The plate that lifts a robot's turntable and load. Datum: the turntable's axis, y forward.

- On top: slewing ring, 308 mm bore, twelve M8 on a 330 mm circle.
- Below: turntable gearbox at y −236.25, 50 mm spigot, four M5 on a 70 mm circle. Its pinion meshes with the ring, so this distance matters.
- Lifting lugs: four, 15 mm thick, welded underneath at x ±122.5, y 150 and −118. Up to 5 kN on one.
- Guide rod bosses: four at x ±160, y ±65, with 24 mm spigots.
- In the middle: a camera funnel on four M4 spacers, 256 mm circle, up to 134 mm across at this level.
- Round the outside: a 2 mm sheet guard, held by ten M3 screws from outside. Its inside has a radius of 227 mm behind the axis. In front it runs straight at x ±227 and y 227, with the corners cut off, and beside the gearbox at x ±40.
- 500 a year.

Everything meets in one plane, so the frame is one laser-cut plate of S355. Lugs and bosses stand in slots and holes, which place them for welding.

Welding warps the plate, and the gear mesh cannot bear that. The top is therefore faced afterwards from 12 to 10 mm, leaving a 2 mm high pilot of 307.94 mm for the ring. The gearbox's 50 mm seat is bored in the same set-up, which fixes the 236.25 mm.

The body is a disc of 200 mm radius, widened in front to reach the lugs. The front lugs lie only 29 mm outside the ring's screw circle, so the bolted ring stiffens the plate close to where it is lifted. An arm 80 mm wide carries the gearbox.

The middle is open to 280 mm, with four small ears for the funnel's spacers. Further ears reach out to the guard, with M3 threads in the plate's edge.

The model, in CadQuery:

```python
"""Lift frame. Its top is faced after welding. The ring's pilot and the gearbox's seat are cut in that set-up, and fix the gears' centre distance."""

from math import cos, radians, sin, sqrt
import cadquery as cq

SIDES = (1, -1)
CLEAR = {3: 3.4, 4: 4.5, 5: 5.5, 6: 6.6, 8: 9}  # clearance holes
TAP_DRILL = {3: 2.5, 4: 3.3, 5: 4.2, 6: 5, 8: 6.8, 12: 10.2}
SINK = 2.24  # head of an ISO 10642 screw over its thread
LEAD = 0.5  # lead-in chamfer of bores, spigots and shaft ends
FUNNEL_BOLT_R = 128
TENON, TENON_PLAY = 20, 0.2  # the plates stand in slots for welding
STROKE = 60
ARM = 50
LINK = 86
SHAFT_YS = (-158, 110)
SHAFT_Z = 120
LEVER_T = 15
LIFT_X = 130
TURN_GEAR_SPIGOT = 50
FRAME_T = 10
FRAME_R = 200
FRAME_HOLE = 140
PILOT_H = 2
PILOT_PLAY = 0.03
GUIDE_X = 160
GUIDE_Y = 65
GUIDES = [(sx * GUIDE_X, sy * GUIDE_Y) for sx in SIDES for sy in SIDES]
BOSS_SPIGOT = 24
RISE, REACH = STROKE / 2, sqrt(ARM**2 - (STROKE / 2) ** 2)
LIFT_PINS = [(y + REACH, SHAFT_Z - RISE) for y in SHAFT_YS]
FRAME_PINS = [(y, z + LINK) for y, z in LIFT_PINS]
MODULE = 2.5
RING_TEETH = 162
PINION_TEETH = 27
RING_BORE = 154
RING_BOLT_R = 165
PINION_Y = -MODULE * (RING_TEETH + PINION_TEETH) / 2
GUARD_R = 227
GUARD_HALF = 40
GUARD_EARS, GUARD_FRONT_EAR, GUARD_FLANK_EAR, GUARD_EAR_W = (105, 145), 45, 110, 20
GUARD_BOLT_Y = PINION_Y - 12
GUARD_TAP = 10


def ring_of(radius, count, start=0):
    return [(radius * cos(radians(start + 360 * k / count)), radius * sin(radians(start + 360 * k / count))) for k in range(count)]


RING_BOLTS = ring_of(RING_BOLT_R, 12)
FUNNEL_BOLTS = ring_of(FUNNEL_BOLT_R, 4, 45)
TURN_GEAR_BOLTS = ring_of(35, 4, 45)


def window(x0, x1, y0, y1, r, height):
    """A block with round upright edges."""
    block = cq.Workplane("XY").box(abs(x1 - x0), abs(y1 - y0), height, centered=(True, True, False))
    return block.edges("|Z").fillet(r).translate(((x0 + x1) / 2, (y0 + y1) / 2, 0))


def leaning(bearing, distance, z, tilt):
    """A plane that faces outward at a bearing from +y, and leans in by tilt above height z."""
    a, t = radians(bearing), radians(tilt)
    return cq.Plane((distance * sin(a), distance * cos(a), z), (-cos(a), sin(a), 0), (sin(a) * cos(t), cos(a) * cos(t), sin(t)))


GUARD_SEATS = [seat for s in SIDES for seat in (
    cq.Plane((s * GUARD_FRONT_EAR, GUARD_R, FRAME_T / 2), (0, 0, 1), (0, 1, 0)),
    cq.Plane((s * GUARD_R, GUARD_FLANK_EAR, FRAME_T / 2), (0, 0, 1), (s, 0, 0)),
    *[leaning(s * a, GUARD_R, FRAME_T / 2, 0) for a in GUARD_EARS],
    cq.Plane((s * GUARD_HALF, GUARD_BOLT_Y, FRAME_T / 2), (0, 0, 1), (s, 0, 0)))]
FRAME_GEAR_BOLTS = [(a, PINION_Y + b) for a, b in TURN_GEAR_BOLTS]


def frame_blank(height):
    blank = cq.Workplane("XY").circle(FRAME_R).extrude(height)
    for a in GUARD_EARS:
        for s in SIDES:
            ear = cq.Workplane("XY").box(GUARD_EAR_W, GUARD_R + 10, height, centered=(True, False, False))
            blank = blank.union(ear.rotate((0, 0, 0), (0, 0, 1), s * a))
    blank = blank.intersect(cq.Workplane("XY").circle(GUARD_R).extrude(height))
    for s in SIDES:
        ear = cq.Workplane("XY").box(GUARD_EAR_W, GUARD_R, height, centered=(True, False, False))
        blank = blank.union(ear.translate((s * GUARD_FRONT_EAR, 0, 0)))
    flanks = cq.Workplane("XY").center(0, GUARD_FLANK_EAR).rect(2 * GUARD_R, GUARD_EAR_W).extrude(height)
    # ears for the funnel's spacers
    spacer_ears = (
        cq.Workplane("XY")
        .polarArray(FRAME_HOLE, 45, 360, 4)
        .slot2D(2 * (FRAME_HOLE - FUNNEL_BOLT_R) + 20, 20)
        .extrude(height)
    )
    blank = (
        blank.union(flanks)
        .union(window(-LIFT_X - 9, LIFT_X + 9, 0, FRAME_PINS[1][0] + 28, 14, height))
        .union(window(-GUARD_HALF, GUARD_HALF, PINION_Y - GUARD_HALF, 0, 5, height))
        .cut(cq.Workplane("XY").circle(FRAME_HOLE).extrude(height))
        .union(spacer_ears)
    )
    cuts = (
        cq.Workplane("XY")
        .pushPoints([(s * (LIFT_X - LEVER_T / 2), y) for s in SIDES for y, _ in FRAME_PINS])
        .rect(LEVER_T + TENON_PLAY, TENON + TENON_PLAY)
        .extrude(height)
    )
    blank = blank.cut(cuts)
    for points, d in (
        ([(0, PINION_Y)], TURN_GEAR_SPIGOT),
        (GUIDES, BOSS_SPIGOT + TENON_PLAY),
        (RING_BOLTS, 8),
        (FUNNEL_BOLTS, 4),
    ):
        blank = blank.cut(cq.Workplane("XY").pushPoints(points).circle(d / 2).extrude(height))
    return blank


top, pilot = FRAME_T + PILOT_H, RING_BORE - PILOT_PLAY
facing = (
    cq.Workplane("XZ")
    .polyline([(pilot, FRAME_T), (2 * FRAME_R, FRAME_T), (2 * FRAME_R, top), (pilot - LEAD, top), (pilot, top - LEAD)])
    .close()
    .revolve(360, (0, 0, 0), (0, 1, 0))
)
p = (
    frame_blank(top)
    .cut(facing)
    .copyWorkplane(cq.Workplane("XY", origin=(0, 0, FRAME_T)))
    .pushPoints(FRAME_GEAR_BOLTS)
    .cskHole(CLEAR[5], SINK * 5, 90)
)
p = p.edges(cq.selectors.NearestToPointSelector((0, PINION_Y, 0))).chamfer(LEAD)
for seat in GUARD_SEATS:
    p = p.copyWorkplane(cq.Workplane(seat)).cboreHole(TAP_DRILL[3], 3, GUARD_TAP, GUARD_TAP + 3)

result = p
```
